- Carries the winding of a brake magnet and insulates it from the iron.
- It drops into a ring groove of 45 mm inside and 63 mm outside diameter, 23 mm deep, and is potted there with epoxy. The resin must cover the front of the coil.
- Winding: 905 turns of 0.355 mm enamelled wire, about 148 mm² in section with its tape. The wire's start has to get out from the bottom of the winding at the front.
- 24 V DC. The coil may reach 120 °C.
- 1,500 a year.

Every tenth of wall costs copper, since the groove is only 9 mm wide. I use 1 mm walls in glass-filled PA6, which moulds that thin and stays stiff under the wire at 120 °C.

The bobbin is 22 mm long, so 1 mm of groove is left for the resin cap. The bore is 45.2 mm at its middle and the cheeks are 62.2 mm across, so it drops in freely. Between the cheeks the room is 20 mm by 7.5 mm, or 150 mm², just enough for the winding.

The bore has 0.6° of draft from the middle toward both ends, so each mould half pulls its own share. The cheeks thin toward their rims by the same angle, which lets two side slides withdraw. The roots have 0.5 mm radii. A slot 1.5 mm wide in the front cheek lets the start of the wire out without crossing the layers.

The model, in FreeCAD:

```python
"""Coil former. Its bore is drafted from the middle, and its cheeks toward their rims."""

import math
import FreeCAD as App
import Part
from FreeCAD import Vector

GROOVE_ID = 45
GROOVE_OD = 63
FORMER_WALL, FORMER_L, FORMER_DRAFT, FORMER_R = 1, 22, 0.6, 0.5
FORMER_ID, FORMER_OD = GROOVE_ID + 0.2, GROOVE_OD - 0.8
START_SLOT_W = 1.5  # in the former's front cheek, for the start of the winding
WINDING_ID = FORMER_ID + 2 * FORMER_WALL


def circles(shape, d):
    """The round edges of one diameter."""
    return [e for e in shape.Edges if isinstance(e.Curve, Part.Circle) and math.isclose(e.Curve.Radius, d / 2)]


def start_slot():
    """What the slot takes out of the former's front cheek; it opens toward the cheek's outer face."""
    y0 = WINDING_ID / 2 + FORMER_R
    y1 = y0 + FORMER_OD - WINDING_ID
    wires = []
    for z, grow in ((FORMER_WALL, 0), (0, FORMER_WALL * math.tan(math.radians(5)))):
        x = START_SLOT_W / 2 + grow
        corners = [(-x, y0 - grow), (x, y0 - grow), (x, y1 + grow), (-x, y1 + grow)]
        wires.append(Part.makePolygon([Vector(px, py, z) for px, py in corners + corners[:1]]))
    return Part.makeLoft(wires, True, True)


lean = math.tan(math.radians(FORMER_DRAFT))
waist, core, outside = FORMER_ID / 2, WINDING_ID / 2, FORMER_OD / 2
mouth, rim = waist + FORMER_L / 2 * lean, FORMER_WALL - (outside - core) * lean
half = [(mouth, 0), (outside, 0), (outside, rim), (core, FORMER_WALL)]
outline = half + [(r, FORMER_L - z) for r, z in reversed(half)] + [(waist, FORMER_L / 2)]
profile = Part.Face(Part.makePolygon([Vector(r, 0, z) for r, z in outline + outline[:1]]))
former = profile.revolve(Vector(0, 0, 0), Vector(0, 0, 1), 360)
former = former.makeFillet(FORMER_R, circles(former, WINDING_ID))
former = former.cut(start_slot())

result = former
Part.show(result)
```
